- One sheet of the fixed core in an outer-rotor motor. 38 of them make a core 19 mm long, so 1,140,000 are needed a year.
- Outside it turn 20 magnets whose faces form a bore of 60.5 mm. Each pole sends in about 6 mWb per metre of core length.
- Inside is a hub of 26.96 mm with one keyway, 3.1 wide and 1.4 deep. The core passes up to 2 N m into it.
- It carries 18 coils, one a tooth, of wire 0.49 mm over the enamel, laid in from outside by a flyer. The slots get an insulating coat of 0.15 mm first.
- The field reaches 33 Hz at top speed. Cost matters more than the last watt.

At 33 Hz iron loss is small, so plain DC01 strip, 0.5 mm thick, will do. More than a million a year calls for a progressive die. Varnish on the strip bonds the stack when it is baked.

The outside is 59.7 mm, which leaves a 0.4 mm air gap. Teeth 3.5 mm wide carry 6 mWb/m at about 1.7 T; wider ones would take room from the copper. The ring inside them is about 2.35 mm deep and carries half a tooth's flux, near 1.3 T.

Each tooth ends in a shoe 7 mm wide, which gathers the flux and keeps the coil in. Neighbouring shoes leave 3.1 mm, or 2.8 once coated, for the flyer's wire.

The bore is 27 mm. The key, 3 mm wide and 1.2 high, is part of the sheet, so every sheet lines up and there is no loose key to fit. Slot corners have 0.3 mm radii.

CAD program (CadQuery, mm):

```python
"""Stator lamination."""

import math
import cadquery as cq

MAGNET_SEAT_D = 63.5
MAGNET_T = 1.5
TEETH, STATOR_BORE, AIR_GAP = 18, 27, 0.4
STATOR_D = MAGNET_SEAT_D - 2 * (MAGNET_T + AIR_GAP)
SHEET_T = 0.5
TOOTH_W, TOOTH_ROOT, SHOE_AT, SHOE_W, SLOT_CORNER = 3.5, 15.8, 28.8, 7, 0.3
KEY_W = 3
KEY_H = 1.2


def teeth(outside):
    """The stator's star of teeth."""
    flank, tip = TOOTH_W / 2, SHOE_W / 2
    half = [(TOOTH_ROOT, flank), (SHOE_AT, flank), (SHOE_AT, tip), (outside, tip)]
    tooth = [(x, -y) for x, y in half] + half[::-1]
    points = []
    for k in range(TEETH):
        a = 2 * math.pi / TEETH * k
        points += [(x * math.cos(a) - y * math.sin(a), x * math.sin(a) + y * math.cos(a)) for x, y in tooth]
    return (
        cq.Workplane("XY")
        .polyline(points)
        .close()
        .extrude(SHEET_T)
        .edges("|Z")
        .filter(lambda e: math.hypot(e.Center().x, e.Center().y) < math.hypot(SHOE_AT, flank) + 0.01)
        .fillet(SLOT_CORNER)
        .intersect(cq.Workplane("XY").circle(outside / 2).extrude(SHEET_T))
    )


key = (
    cq.Workplane("XY")
    .center(0, STATOR_BORE / 2)
    .rect(KEY_W, 2 * KEY_H)
    .extrude(SHEET_T)
    .edges("|Z")
    .fillet(SLOT_CORNER)
)
bore = cq.Workplane("XY").circle(STATOR_BORE / 2).extrude(SHEET_T).cut(key)

result = teeth(STATOR_D).cut(bore)
```
